Job: a hand-set adjuster that holds the end of a control sheath at the front of a drive unit and moves it along its axis. There are five side by side at 28 mm pitch, 750 a year.

Datum: the wall's outer face, on the sheath's axis, outward positive.
- The wall is 2 mm thick with an 11 mm hole. A clamp with a 10 mm bore fills 0 to 32 mm.
- The adjuster moves in by 60 mm from its outermost place. The first 40 mm need a scale that can be read at the clamp. It must not pull out when the clamp is loose; behind the wall there is 10 mm of free radius.
- A 4 mm guide tube is bonded along the axis. The sheath's fitting has an M5 stud, 3.5 mm long, and faces outward.
- A 12 mm wide stop plate lies 10 mm above the axis. An M4 screw, reaching 7 mm below the plate, holds it 104 mm from the wall at the outermost place.

Axial load 50 N either way. Set with bare fingers.

Nearly everything here is round and on one axis, so it is turned from 6061 bar; 50 N hardly loads it.

The shank is 9.94 mm, which slides in the 10 mm clamp with 0.06 mm of play. It is 98 mm long: 6 mm to pass the wall and take a retaining ring, 32 in the clamp and 60 of travel, after which the head meets the clamp. The groove, 8 mm across and 3 mm from the end, holds an E-clip that stops against the wall's inner face.

Rings every 5 mm, 0.2 mm deep, appear at the clamp's face as a scale from 5 to 40 mm.

The knurled head is 22 mm across and 27 mm long, which leaves 6 mm to the next one. A flat milled 10 mm above the axis seats the stop plate, with an M4 thread 12 mm along the head.

One 4.2 mm bore serves twice: it takes the 4 mm guide tube, and it is the tapping size for the fitting's M5 thread, cut 6 mm deep.

The model, in FreeCAD:

```python
"""Slider. X = 0 is its inner end, 6 mm behind the wall's outer face at the outermost place; X points outward, Z up to the stop plate."""

import FreeCAD as App
import Part
from FreeCAD import Vector

FITTING_THREAD = 5
M5_DRILL = 4.2
LIMIT_Z = 10  # the flat on the slider's head, on which the plate lies
SLIDER_D, SLIDER_PLAY, SLIDER_SHANK, SLIDER_HEAD_D, SLIDER_HEAD_L, SLIDER_BORE = 10, 0.06, 98, 22, 27, M5_DRILL
SLIDER_SET, SLIDER_TRAVEL = 40, 60  # the scale ends at the first; the rest lets the loaded sheath's end run in when the clamp is loosened
LIMIT_SCREW_X = SLIDER_SHANK + 12
TICKS_X, TICK_W, TICK_DEEP = [SLIDER_SHANK - SLIDER_TRAVEL + s for s in range(5, SLIDER_SET + 1, 5)], 0.5, 0.2  # rings, read at the clamp's face
CLIP_GROOVE = (8, 1.05, 3)  # DIN 6799 8: diameter, width, distance from the end
LEAD_IN = 0.5
SLIDER_TAP, LIMIT_TAP = 6, 9.7
THUMB_SCREW_D = 4  # thread diameter, major

r, head, end, c = (SLIDER_D - SLIDER_PLAY) / 2, SLIDER_HEAD_D / 2, SLIDER_SHANK + SLIDER_HEAD_L, LEAD_IN
groove, wide, x = CLIP_GROOVE

# the head is knurled
points = [(0, SLIDER_BORE / 2), (end, SLIDER_BORE / 2), (end, head - c), (end - c, head), (SLIDER_SHANK + c, head), (SLIDER_SHANK, head - c), (SLIDER_SHANK, r)]
for tick in reversed(TICKS_X):
    low, high = tick - TICK_W / 2, tick + TICK_W / 2
    points += [(high, r), (high, r - TICK_DEEP), (low, r - TICK_DEEP), (low, r)]
points += [(x + wide, r), (x + wide, groove / 2), (x, groove / 2), (x, r), (c, r), (0, r - c)]

profile = Part.Face(Part.makePolygon([Vector(px, py, 0) for px, py in points + points[:1]]))
slider = profile.revolve(Vector(0, 0, 0), Vector(1, 0, 0), 360)

slider = slider.cut(Part.makeCylinder(FITTING_THREAD / 2, SLIDER_TAP, Vector(end, 0, 0), Vector(-1, 0, 0)))  # M5 x 0.8
slider = slider.cut(Part.makeBox(SLIDER_HEAD_L + 2, SLIDER_HEAD_D + 2, head, Vector(SLIDER_SHANK - 1, -head - 1, LIMIT_Z)))
slider = slider.cut(Part.makeCylinder(THUMB_SCREW_D / 2, LIMIT_TAP, Vector(LIMIT_SCREW_X, 0, LIMIT_Z), Vector(0, 0, -1)))  # M4, into the bore

result = slider
Part.show(result)
```
